Close the open side of the left wheel's gearcase and hold the outer ends of two gear pins. x counts outward from the robot's middle plane; places are (y, z).

- Case rim at x 132: a band round circles at (-10, 34) radius 18.8, (10.4, 30.6) 13.4, (23.4, 37.0) 14.6 and (37, 42) 12.6. Its wall is 1.1 thick there.
- Pilot holes for 2.2 mm screws at (1, 13.6), (39, 25.6) and (-24, 50.6), in lugs of radius 2.5.
- Steel pins, 2 mm, end at x 136.7, at (23.4, 37.0) and (10.4, 30.6). Their gears end at x 130.0 and 135.2.
- The wheel's axle, at (-10, 34), ends at x 135.
- The housing's wall outside is at x 138.7 at its foot, z 21.5, and leans in with its draft to x 138.35 at z 54. The arm swings along it.

When the wheel stalls, the second pin presses sideways with up to 25 N. The gears are greased, and floor dust must stay out. 300,000 a year.

This is a shallow tray in ABS, injection moulded, following the case's rim so that the joint closes all round. It rises 5.5 mm to x 137.5, which leaves 1.2 mm to the housing at the wall's foot, 0.85 mm near the top of the lid with the wheel up, and 1 mm inside over the axle's end. The top is 1.5 mm thick and its edge is rounded by 1 mm.

Two bosses reach down to the gears and stop 0.2 mm short of them, so they also limit end float. The one at (23.4, 37.0) reaches past the rim into the case. Their bores are 2.04 mm: the pins slide in as the lid goes on, yet are held at both ends. At 25 N, the second pin bears on 2 x 1.3 mm, about 10 MPa, and only during a stall.

Three ears, 1.8 mm thick, take the screws through 2.4 mm holes.

The model, in OpenSCAD:

```openscad
// Left gear cover, in its place on the robot: x points to the robot's right, so the brief's outward x is negative here.

$fn = 96;

DRAFT = 0.6;  // degrees, the usual draft of a moulded wall
WHEEL_R = 34;
AXLE = [-10, WHEEL_R];
WHEEL_MOTOR = [37, 42];
ARM_SPLIT = 132;
ARM_OUT = 137.5;
CASE_WALL = 1.5;
// each ear's screw, and the centre its lug points to
ARM_EARS = [[[1, 13.6], AXLE], [[39, 25.6], WHEEL_MOTOR], [[-24, 50.6], AXLE]];
// gears: module, teeth, profile shift
PINION = [0.5, 10, 0.3];
FIRST_WHEEL = [0.5, 48, -0.3];
FIRST_PINION = [0.5, 13, 0.3];
SECOND_WHEEL = [0.5, 45, -0.3];
SECOND_PINION = [0.7, 13, 0.3];
AXLE_GEAR = [0.7, 46, -0.3];
PIN_D = 2;
RIM_R = 1;  // fillet round the outside face

function polar(r, angle, about = [0, 0]) = about + r * [cos(angle), sin(angle)];

// The direction from a to b, in degrees.
function bearing(a, b) = atan2(b.y - a.y, b.x - a.x);

// The point at these distances from a and b; turn is 1 to the left of the line from a to b, -1 to its right.
function meeting(a, from_a, b, from_b, turn) =
    let (d = norm(b - a))
    polar(from_a, bearing(a, b) + turn * acos((from_a * from_a + d * d - from_b * from_b) / (2 * from_a * d)), a);

function centres(a, b) = a[0] * (a[1] + b[1]) / 2;

FIRST_GEAR = polar(centres(PINION, FIRST_WHEEL), 200, WHEEL_MOTOR);
SECOND_GEAR = meeting(AXLE, centres(SECOND_PINION, AXLE_GEAR), FIRST_GEAR, centres(FIRST_PINION, SECOND_WHEEL), -1);
ARM_HULL = [[AXLE, 19], [SECOND_GEAR, 13.6], [FIRST_GEAR, 14.8], [WHEEL_MOTOR, 12.8]];

// A round boss or hole, d across at z0 and narrowing toward z1.
module peg(at, d, z0, z1, slope = DRAFT) {
    long = abs(z1 - z0);
    translate([at.x, at.y, z0])
        rotate([z1 < z0 ? 180 : 0, 0, 0])
            cylinder(h = long, r1 = d / 2, r2 = d / 2 - long * tan(slope));
}

// A band stretched round circles (centre, radius), from z0, where it has its size, narrowing to z1.
module prism(circles, z0, z1, grow = 0, slope = DRAFT) {
    hull()
        for (c = circles)
            peg(c[0], 2 * (c[1] + grow), z0, z1, slope);
}

// The same band with its edge at z1 rounded.
module rounded_prism(circles, z0, z1, grow, fillet_r) {
    long = z1 - z0;
    steps = 16;
    hull()
        for (c = circles) {
            r = c[1] + grow;
            middle = r - (long - fillet_r) * tan(DRAFT) - fillet_r / cos(DRAFT);
            translate([c[0].x, c[0].y, z0])
                rotate_extrude()
                    polygon(concat(
                        [[0, 0], [r, 0]],
                        [for (i = [0:steps])
                            polar(fillet_r, DRAFT + (90 - DRAFT) * i / steps, [middle, long - fillet_r])],
                        [[0, long]]
                    ));
        }
}

// A lug round a screw that runs into the wall of its piece.
module ear(at, toward, z0, z1, r = 2.7, reach = 4) {
    prism([[at, r], [polar(reach, bearing(at, toward), at), r + 0.3]], z0, z1, slope = 0);
}

// The lid of a gearcase: a shallow tray with ears, and a boss for each pin (place, face).
module case_cover(circles, ears, split, outside, wall, pins) {
    difference() {
        union() {
            difference() {
                union() {
                    rounded_prism(circles, split, outside, -0.11, RIM_R);
                    for (e = ears)
                        ear(e[0], e[1], split, split + 1.8, 2.6);
                }
                prism(circles, split - 0.5, outside - wall, -1.45);
            }
            for (p = pins)
                peg(p[0], 4.2, outside - 1, p[1]);
        }
        for (p = pins)
            peg(p[0], PIN_D + 0.04, p[1] - 1, outside - 0.7, 0);
        for (e = ears)
            peg(e[0], 2.4, split - 1, split + 1.9, 0);
    }
}

// sketches in (y, z), heights along x
module right_gear_cover() {
    rotate([90, 0, 90])
        case_cover(ARM_HULL, ARM_EARS, ARM_SPLIT, ARM_OUT, CASE_WALL, [[FIRST_GEAR, 130.2], [SECOND_GEAR, 135.4]]);
}

mirror([1, 0, 0])
    right_gear_cover();
```
